A quadcopter's slide-in battery needs a housing for four lithium pouch cells, each 53 × 128 × 8.4 mm and stacked flat, that shields them from knocks and rain and doesn't feed a fire. From its open end, which is later bonded to a cap, the cells reach from 2 to 130 mm; a protection board 10.3 mm high follows in the middle, 36 mm along the cells' width and 28 mm across their stack, met through the far end by five contact blades, together 17 × 4 mm in the middle. Foam tape 20 mm wide holds the stack, 3 mm thick at 35 mm and 2 mm at 112. The tail opening it passes is 62.4 wide and 43 high, and the bay's rails will follow its shape; a fixed rib 1.6 mm thick, 18 mm to the right of centre, reaches 8.5 mm back from the seated far end and 3 mm up into the underside, to keep an inverted pack off the contacts. 3,000 a year.

A deep, thin box closed at one end is a natural moulding, and lithium cells ask for the flame-retardant V0 grade of PC-ABS. The case is 141.5 mm long, the sum of cap seat, cells, board and a 1.2 mm end wall.

The long core needs draft, so the case narrows from 60.4 × 41 mm by about 1.4 mm on every side. The taper also helps in use: the pack enters its rails loosely and becomes snug only at the end. Inside, it leaves about 2.2 mm round the cells at the first foam band and 1.4 at the second. Both bands are squeezed, and the cells sit firmly without glue on the walls.

A bevelled window, 24 × 8 mm outside, leads the contact blades in. In the underside a slot 3 mm wide and 9.5 long clears the rib. Upside down, the pack has no slot there and stops 8.5 mm short.

The part in build123d (millimetres):

```python
"""Battery case. Stands on its open end; its top looks to -y."""

from build123d import *

DRAFT = 0.0096  # 0.55 degrees, as a slope
PACK = (60.4, 41)
PACK_Y = (-63.5, 78)
PACK_WALL = 1.2
RAIL_X = 18
KEYWAY = (3, 5, 9.5)
CUT = Mode.SUBTRACT
X = Vector(1, 0, 0)
Z = Vector(0, 0, 1)


def tapered(plane, size, radius, height, shrink):
    """A rounded rectangle on the plane, lofted to one that is smaller by shrink all round."""
    with BuildPart() as pad:
        for rise, less in ((0, 0), (height, shrink)):
            with BuildSketch(plane.offset(rise)):
                RectangleRounded(size[0] - 2 * less, size[1] - 2 * less, max(radius - less, 0.4))
        loft()
    return pad.part


def span(pair):
    return abs(pair[1] - pair[0])


PACK_LONG = span(PACK_Y)
PACK_TAPER = PACK_LONG * DRAFT


def contact_window():
    """The contacts look out here; its bevel leads the socket's blades in."""
    return tapered(Plane((0, 0, PACK_LONG), x_dir=X, z_dir=-Z), (24, 8), 1.5, PACK_WALL, 1)


def keyway(grow):
    """In the underside of the battery's nose, over the right rail."""
    wide, deep, long = KEYWAY
    return tapered(Plane((RAIL_X, PACK[1] / 2, PACK_LONG), x_dir=X, z_dir=-Z), (wide + 2 * grow, 2 * (deep + grow)), 0.6 + grow, long + grow, 0.12)


with BuildPart() as room:
    add(tapered(Plane.XY, (PACK[0] - 2 * PACK_WALL, PACK[1] - 2 * PACK_WALL), 4.5 - PACK_WALL, PACK_LONG - PACK_WALL, PACK_TAPER))
    add(keyway(PACK_WALL), mode=CUT)
with BuildPart() as case:
    add(tapered(Plane.XY, PACK, 4.5, PACK_LONG, PACK_TAPER))
    add([room.part, contact_window(), keyway(0)], mode=CUT)

result = case.part
```
